The last joint of a robot thumb presses objects against the fingers. Measure from its pivot: y toward the back, z toward the end. 2,000 a year.
- It turns 24° on a 2.48 mm pin, in a slot 7.4 mm wide in the link below.
- That link's upper face rises from 2.6 mm above the pivot at the palm side to 7.4 mm at y 10.
- A coupler, 3.04 mm thick, drives it through a 2 mm dowel, 6 mm long and centred in the slot, at (5.7, -2.4).
- A second 2.48 mm pin crosses the slot at (5.4, 2.6) when the tip is about 8° into its travel. It must stop the tip just past its range.
- A rubber pad, 14.4 mm wide and 31 mm long, is bonded on a flat from (3.9, 11) to (6.4, 42).
- 15 N acts on the pad, 28 mm up.
- Visible, and touched by students.

The pad fixes the visible part: 14.4 mm wide and ending 42 mm above the pivot, with a flat seat that leans by about 5°. Behind the seat 3.6 to 6 mm of aluminium remains. The back has 3 mm edges and 6 mm corners for the hand. The root of the seat is rounded too, since the tip bends there.

Below it a 7.2 mm tongue enters the link with 0.1 mm a side. A 3.2 mm slot splits it for the coupler. That coupler bears about 15 × 28 / 5.2 = 80 N. The dowel ends 0.6 mm inside each face of the tongue, so it reaches 1.4 mm into each side, and at least 1 mm of that bears behind its own chamfer: 40 / (1 × 2) = 20 MPa at most. So 6061-T6 is enough, milled and clear anodised.

A notch in the back of the tongue surrounds the second pin and meets it just past the closed end of travel, so the stop needs no extra piece. The shoulder slants upward to the back and stands clear of the link there, which leaves the tip room to lean back until it meets the link just past the open end.

The model, in CadQuery:

```python
"""Thumb tip."""

import math
import cadquery as cq

BORE = 2.5
DOWEL_D = 2
DOWEL_BORE = 2.02
LEAD_IN = 0.3
FORK_IN = 1.6
TIP_HALF, TIP_BACK, TIP_L, TIP_CORNER, TIP_ROUND = 7.2, 10, 42, 6, 3
PAD_FOOT = (3.9, 11)
PAD_TOP = (6.4, TIP_L)
PAD_ROOT = 1.25
SHANK_TOP = (1.8, PAD_FOOT[1])
SHANK_ROUND = 1
THUMB_SHANK_FOOT = 3.2
THUMB_TAIL = (5.7, -2.4)
STOP_NOTCH_Y, STOP_NOTCH_Z = 3.5, (-0.35, 4.75)  # in the tip's tongue
NECK_HALF = 3.6
ORIGIN = (0, 0)


def side(x=0):
    """A sketch plane in y and z; it extrudes toward +x."""
    return cq.Workplane("YZ", origin=(x, 0, 0))


def front(y=0):
    """A sketch plane in x and z; it extrudes toward -y."""
    return cq.Workplane("XZ", origin=(0, y, 0))


def lever(plane, a, radius_a, b, radius_b):
    """Two round ends and the web between them."""
    dx, dy = b[0] - a[0], b[1] - a[1]
    heading = math.atan2(dy, dx)
    angle = math.acos((radius_a - radius_b) / math.hypot(dx, dy))

    def rim(centre, radius, turn):
        return (
            centre[0] + radius * math.cos(heading + turn),
            centre[1] + radius * math.sin(heading + turn),
        )

    return (
        plane.moveTo(*rim(a, radius_a, -angle))
        .lineTo(*rim(b, radius_b, -angle))
        .threePointArc(rim(b, radius_b, 0), rim(b, radius_b, angle))
        .lineTo(*rim(a, radius_a, angle))
        .threePointArc(rim(a, radius_a, math.pi), rim(a, radius_a, -angle))
        .close()
    )


def tip_body(palm_z, back_z):
    """The part of a tip that shows, above its slanted shoulder."""
    height = TIP_L + 10
    nail = (
        front(TIP_BACK)
        .center(0, TIP_L - height / 2)
        .rect(2 * TIP_HALF, height)
        .extrude(12)
        .edges("|Y")
        .fillet(TIP_CORNER)
        .faces(">Y")
        .edges()
        .fillet(TIP_ROUND)
    )
    pad_end = (PAD_TOP[0] + (PAD_TOP[0] - PAD_FOOT[0]) / 31, TIP_L + 1)
    profile = (
        side(-10)
        .polyline([(0, palm_z), (TIP_BACK + 1, back_z), (TIP_BACK + 1, TIP_L + 1), pad_end, PAD_FOOT, SHANK_TOP])
        .close()
        .extrude(20)
        .edges(cq.selectors.NearestToPointSelector((0, *PAD_FOOT)))
        .fillet(PAD_ROOT)
    )
    return nail.intersect(profile).faces("<Y").edges("not |X").fillet(SHANK_ROUND)


low, high = STOP_NOTCH_Z
notch = (
    cq.Workplane("XY")
    .box(10, 8, high - low, centered=(True, False, False))
    .edges("|X")
    .fillet(1.6)
    .translate((0, STOP_NOTCH_Y, low))
)
web = (
    side(-NECK_HALF)
    .polyline([
        (-1.7, 1.6),
        ORIGIN,
        THUMB_TAIL,
        (THUMB_TAIL[0] + 1.5, THUMB_TAIL[1]),
        (THUMB_TAIL[0] + 1.5, 8),
        (0, THUMB_SHANK_FOOT),
    ])
    .close()
    .extrude(2 * NECK_HALF)
)
tongue = (
    lever(side(-NECK_HALF), ORIGIN, 2.4, THUMB_TAIL, 2)
    .extrude(2 * NECK_HALF)
    .union(web)
    .cut(notch)
)

# slot for the short coupler
slot = front(10).center(0, -4).slot2D(9 + 2 * FORK_IN, 2 * FORK_IN, 90).extrude(20)

tip = tip_body(THUMB_SHANK_FOOT, 10.1).union(tongue).cut(slot)

# pin bores, drilled from the tongue's face at -x; local axes are z and y
result = (
    tip.copyWorkplane(cq.Workplane("ZY", origin=(-NECK_HALF, 0, 0)))
    .pushPoints([ORIGIN])
    .hole(BORE)
    .pushPoints([(THUMB_TAIL[1], THUMB_TAIL[0])])
    .cskHole(DOWEL_BORE, DOWEL_D + 2 * LEAD_IN, 90)
)
```
